We need an upright for the welded frame of a warehouse cart. It carries the deck's side rail down to the steel block that holds a drive wheel's pivot. Take the block's top face as datum. The rail is a 25 mm square tube whose underside lies 248 mm above it, centred over the upright. The block's top reaches 15.5 mm outboard and 27.5 mm inboard of the upright's axis, and is 40 mm long. A swinging arm passes 19.5 mm outboard of that axis near the foot.

An 8 mm bar is welded to the forward face, between 90 and 98 mm up. It pulls up with as much as 930 N, 22 mm outboard of the axis, and the pivot can tilt the block with 70 N m. Allow 2,000 N down from the rail. All joints are welded, and the frame is painted for dry indoor use. Volume: 300 a year.

The upright is a plain strut with some bending from its neighbours, so a sawn length of 25 x 25 x 2 mm square tube in S355 does the job. It matches the rail's width, which gives flush sides to weld along. It also stands wholly on the block and leaves 7 mm to the swinging arm.

The section is about 177 mm², so 2,000 N gives 11 MPa. The bar's 930 N x 22 mm = 20 N m and the pivot's 70 N m add at most 75 MPa in bending. Strength is ample; the flat faces for the bar and the rail settle the size.

Both ends are square cuts, 248 mm apart. Welding closes them, so a 4 mm hole in one wall, 50 mm from the foot, lets the hot air out.

The part in FreeCAD (millimetres):

```python
"""Pivot post."""

import FreeCAD as App
import Part
from FreeCAD import Vector

PLATE = 4  # thickness of the frame's base plate
TOP = 360
RIM_CAP_T = 8
LEDGE_T = 3
RIM_UNDER = TOP - RIM_CAP_T
DECK_UNDER = RIM_UNDER + LEDGE_T
BASE_LOW = 28
BASE_TOP = BASE_LOW + PLATE
TUBE, TUBE_WALL, TUBE_R, VENT = 25, 2, 3, 4
RAIL_UNDER = DECK_UNDER - TUBE
PIVOT_BLOCK = (40, 50, 43)
DRIVE_POST_L = RAIL_UNDER - BASE_TOP
PIVOT_POST_L = DRIVE_POST_L - PIVOT_BLOCK[1]


def rounded_bar(size, radius, length):
    """A square bar up from z = 0, centred on the z axis, with rounded long edges."""
    bar = Part.makeBox(size, size, length, Vector(-size / 2, -size / 2, 0))
    long_edges = [e for e in bar.Edges if abs(e.CenterOfMass.z - length / 2) < 0.01
                  and e.BoundBox.ZLength > length / 2]
    return bar.makeFillet(radius, long_edges)


length = PIVOT_POST_L

piece = rounded_bar(TUBE, TUBE_R, length)
piece = piece.cut(rounded_bar(TUBE - 2 * TUBE_WALL, TUBE_R - TUBE_WALL, length))
vent = Part.makeCylinder(VENT / 2, 3 * TUBE_WALL,
                         Vector(TUBE / 2 - 1.5 * TUBE_WALL, 0, 2 * TUBE), Vector(1, 0, 0))
piece = piece.cut(vent)

result = piece
Part.show(result)
```
